When a robot's turret turns too far on its base, a lever tips over on to a buffer and stops it, and this pivot must hold the lever through the blow. The lever is 25 mm thick with a 25 mm bore and swings 42 degrees; its near face stands 1.6 mm off a cast-iron pad, where a 23 mm bore runs through 40 mm of iron. The stop puts about 50 kN across the pivot in the middle of the lever. Nothing may work loose, there is no access from behind once the robot stands, and 1,000 are wanted a year.

The load acts 1.6 + 12.5 = 14.1 mm outside the pad. There the pin is 23 mm thick, with a section modulus of 1,200 mm³, so it sees 50,000 × 14.1 / 1,200 = 590 MPa. Plain C45 would bend for good. 42CrMo4 hardened to 38 HRC breaks at about 1,200 MPa and bends for good at about 1,000 MPa, 1.7 times what the pin sees.

With no access from behind in service, the pin holds itself: its shank, 40 mm long, is ground to 23.04 mm and pressed into the bore. Beyond a small shoulder the neck is 24.9 mm, which gives the lever 0.1 mm of play to swing on. It is 26.6 mm long, so the lever is never pinched. A head of 34 mm diameter and 5 mm thickness keeps the lever on.

All of it is round about one axis, so it is turned in one piece, then hardened, ground on the seat and blackened.

The part in FreeCAD (millimetres):

```python
"""Stop pin. Its shoulder is z = 0 and stands 0.4 mm outside the pad's face; z points out, toward the head."""

import FreeCAD as App
import Part
from FreeCAD import Vector

LEAD_IN = 0.5
SLIP = 0.04
# the lever: x is its near face, from the turret's axis like PIVOT_X, the pad's face
LEVER_X = 157
LEVER_THICK = 25
LEVER_BORE = 25
PIVOT_X = 155.4
PIVOT_SEAT = 23
PIVOT_DEEP = 40


def spin(profile):
    """Revolves (radius, height) corners about the z axis."""
    points = [Vector(r, 0, z) for r, z in profile]
    face = Part.Face(Part.makePolygon(points + points[:1]))
    return face.revolve(Vector(0, 0, 0), Vector(0, 0, 1), 360)


PIN_SHOULDER, PIN_SEAT_R = PIVOT_X + 0.4, (PIVOT_SEAT + SLIP) / 2
PIN_NECK = LEVER_X + LEVER_THICK + 0.4 - PIN_SHOULDER

pin = spin([
    (0, -PIVOT_DEEP),
    (PIN_SEAT_R - LEAD_IN, -PIVOT_DEEP),
    (PIN_SEAT_R, -PIVOT_DEEP + LEAD_IN),
    (PIN_SEAT_R, 0),
    (LEVER_BORE / 2 - 0.05, 0),
    (LEVER_BORE / 2 - 0.05, PIN_NECK),
    (17, PIN_NECK),
    (17, PIN_NECK + 5 - LEAD_IN),
    (17 - LEAD_IN, PIN_NECK + 5),
    (0, PIN_NECK + 5),
])

result = pin
Part.show(result)
```
